On the elbow of a robot arm, a 300 W servo motor and its gear unit stand on a flat machined face of 152 x 74 mm that points outward and down, and they need a guard against knocks and snagged leads, in a material of flame class V-0. From the centre of that face, with x along its length, the gear unit fills x −56 to 34 and y ±30 up to 36 mm high; the motor fills x −26 to 34 and y ±30 up to 132 mm, then a 55 mm round encoder up to 154 mm; its plugs reach x 47 between 104 and 152 mm, and their leads drop to a grommet 23 mm across at x 46. Motor and grommet are sealed already, the free face may be tapped, the elbow swings at up to 260°/s on a radius of about 1 m, and 10,000 guards are needed a year.

The guard is a deep, light box that carries no machine load, so it is one injection moulding in PC-ABS V0 with 2 mm walls.

Its open end is 122 x 72 mm outside, which takes in the gear unit at one end and the grommet at the other. The box is 162 mm high and leaves 6 mm above the encoder.

Such a deep moulding needs draft to leave its core. At 1.2° each side leans in by 3.4 mm over the height. The tightest place is beside the top of the square motor body: 34 − 132 × tan 1.2° = 31.2 mm, against 30 mm, so 1.2 mm remains.

Two ears, 3 mm thick, stand on the long axis, where the face has length to spare. An M4 screw through each, 136 mm apart, holds the cover, and both are reached from outside. The closed end has 7 mm rounded edges, and the sprue sits on it.

The model, in build123d:

```python
"""J4 motor cover. Goes over the J4 gear unit, its motor and their leads."""

import math
from types import SimpleNamespace as Sizes
from build123d import *

def cos(degrees):
    return math.cos(math.radians(degrees))


def grid(across, along):
    return [(u, v) for u in across for v in along]


def screws(m, length, grip, at, standard="ISO4762", washers=False):
    """A set of screws: thread, length, what they clamp, and where they stand on the tapped face."""
    return Sizes(m=m, length=length, grip=grip, at=at, standard=standard, washer=WASHER[m] if washers else None)


CLEARANCE = {3: 3.4, 4: 4.5, 5: 5.5, 6: 6.6, 8: 9, 10: 11, 12: 13.5, 16: 17.5}
WASHER = {8: (8.4, 16, 1.6), 12: (13, 24, 2.5)}  # ISO 7089
DRAFT = 1.2
EDGE = 8
COVER_SIZE = (122, 72)
COVER_HEIGHT = 162
COVER_WALL = 2
COVER_CORNER = 11
COVER_EAR = 14
COVER_SCREWS = screws(4, 10, 3, grid((-68, 68), (0,)), "ISO7380")


def facing(origin, out, across=None):
    """The plane of a face, its normal pointing out of the metal."""
    return Plane(origin, across or ((0, 1, 0) if abs(out[0]) == 1 else (1, 0, 0)), out)


UP = (0, 0, 1)


def level(z, out=UP):
    return facing((0, 0, z), out)


def revolved(points, rounds=()):
    """A body of revolution about Z through points (radius, height); rounds: (index of the point, radius)."""
    with BuildPart() as part:
        with BuildSketch(Plane.XZ) as half:
            Polygon(*points, align=None)
            for k, radius in rounds:
                fillet(half.vertices().sort_by_distance((*points[k], 0))[0], radius)
        revolve(axis=Axis.Z)
    return part.part


def sink(face, at, *outline):
    with Locations(face), Locations(*at):
        add(revolved([(0, outline[0][1]), *outline]), mode=Mode.SUBTRACT)


def slab(plane, outline, up, down=0, corner=EDGE, edge=0, inset=0):
    """A cast block with draft both ways from its parting plane; outline: corner points, or (width, length)."""
    if len(outline) > 2 and sum(a[0] * b[1] - a[1] * b[0] for a, b in zip(outline, outline[1:] + outline[:1])) < 0:
        outline = outline[::-1]
    with BuildSketch() as base:
        Rectangle(*outline) if len(outline) == 2 else Polygon(*outline, align=None)
        if inset:
            offset(amount=-inset, kind=Kind.INTERSECTION)
        fillet(base.vertices(), corner)
    halves = []
    for way, height in ((1, up), (-1, down)):
        if height:
            with BuildPart() as half:
                extrude(base.sketch, height, dir=UP, taper=DRAFT)
                if edge:
                    fillet(half.faces().sort_by(Axis.Z)[-1].edges(), edge)
            halves.append(half.part if way > 0 else half.part.mirror(Plane.XY))
    return plane.location * sum(halves[1:], halves[0])


def blend(solid, radius, where=lambda middle: True):
    """Fillets the inside corners of a casting, all or those whose middle lies there."""
    def hollow(edge):
        normals = [face.normal_at(edge @ 0.5) for face in solid.faces() if edge in face.edges()]
        return len(normals) == 2 and normals[0].dot(normals[1]) < cos(10) and solid.is_inside(edge @ 0.5 + (normals[0] - normals[1]).normalized() * 0.3)

    fillet([edge for edge in solid.edges() if where(edge @ 0.5) and hollow(edge)], radius)


def holes_for(bolts):
    return bolts.at, CLEARANCE[bolts.m]


def cover_body(wall=0):
    return slab(Plane.XY, COVER_SIZE, COVER_HEIGHT - wall, corner=COVER_CORNER - wall, edge=7 - wall, inset=wall)


def plain_holes(face, at, d, depth):
    sink(face, at, (d / 2, 0), (d / 2, -depth), (0, -depth))


with BuildPart() as part:
    add(cover_body())
    add(slab(Plane.XY, (2 * COVER_SCREWS.at[1][0] + COVER_EAR, 2 * COVER_EAR), COVER_SCREWS.grip, corner=10))
    blend(part.part, 1)
    add(cover_body(COVER_WALL), mode=Mode.SUBTRACT)
    plain_holes(level(COVER_SCREWS.grip), *holes_for(COVER_SCREWS), COVER_SCREWS.grip)

result = part.part
```
